This part joins a gearbox to the outer wheel bearing on a carrier's rear axle, and the cart's weight rests on it. Distances run outward from the gearbox face.
- Gearbox: socket 48 mm across, 14 deep. A steel flange with a 50.3 mm bore, 8 thick, lies against the face.
- Frame: a flat pad, centred at 108.5, its underside 25 mm above the axis.
- Bearing 42 x 12, inner face at 194.5, held by a DIN 472 ring for a 42 mm bore.
- A 25 mm shaft turns inside; a collar turning with the wheel starts at 212.
- Wheel plane at 246.5, load 1 kN.
- Mud and water; 300 a year.

Flange bore and pad height both point to a 50 mm outside diameter, so I start from drawn S355 tube and turn only the ends. With a 38 mm bore the wall is 6 mm. The wheel's 1 kN acts 138 mm outside the pad's centre, and 138,000 / 8,180 gives 17 MPa. The wall is there for the seats and the welds more than for strength.

The inner end is turned to 47.97 mm over 13 mm. It centres the tube and stops 1 mm short of the socket's floor, so the flange seats first. The outer end is bored to 42 mm with a shoulder at 194.5, and a 44.5 mm groove behind the bearing takes the ring. The tube ends at 210.5, which leaves 1.5 mm to the turning collar.

The model, in FreeCAD:

```python
"""Left axle tube."""

import FreeCAD as App
import Part
from FreeCAD import Vector

BEARINGS = {"6000": (10, 26, 8), "6004": (20, 42, 12), "6005": (25, 47, 12), "6201": (12, 32, 10), "6202": (15, 35, 11), "6203": (17, 40, 12)}  # ISO 15
CASE_Y = 30.5
CASE_BOSS_END = 74
TUBE_D, TUBE_BORE, TUBE_SPIGOT, TUBE_SPIGOT_L, TUBE_END = 50, 38, 48, 13, 254
CIRCLIP_GROOVE, CIRCLIP_T = 44.5, 1.75  # DIN 472, 42 bore
OUTER_BEARING_Y = TUBE_END - 16


def half_section(points):
    """Half of a turned piece, from (diameter, z)."""
    corners = [Vector(d / 2, 0, z) for d, z in points]
    return Part.Face(Part.makePolygon(corners + corners[:1]))


def sleeve_section(outside, inside):
    return half_section([*outside, *inside[::-1]])


def tube_length(side):
    return TUBE_END - side * CASE_Y - CASE_BOSS_END


def axle_tube_outline(side):
    end, (_, seat, width) = tube_length(side), BEARINGS["6004"]
    floor = end - TUBE_END + OUTER_BEARING_Y
    outside = [(TUBE_SPIGOT - 1.5, -TUBE_SPIGOT_L), (TUBE_SPIGOT - 0.03, 1.5 - TUBE_SPIGOT_L), (TUBE_SPIGOT - 0.03, 0), (TUBE_D, 0), (TUBE_D, end)]
    return outside, [(TUBE_BORE, -TUBE_SPIGOT_L), (TUBE_BORE, floor), (seat, floor), (seat, end - 0.5), (seat + 1, end)], floor + width


side = -1

outside, inside, groove = axle_tube_outline(side)
arm = sleeve_section(outside, inside).revolve(Vector(0, 0, 0), Vector(0, 0, 1), 360)
arm = arm.cut(Part.makeCylinder(CIRCLIP_GROOVE / 2, CIRCLIP_T + 0.1, Vector(0, 0, groove)))

result = arm
Part.show(result)
```
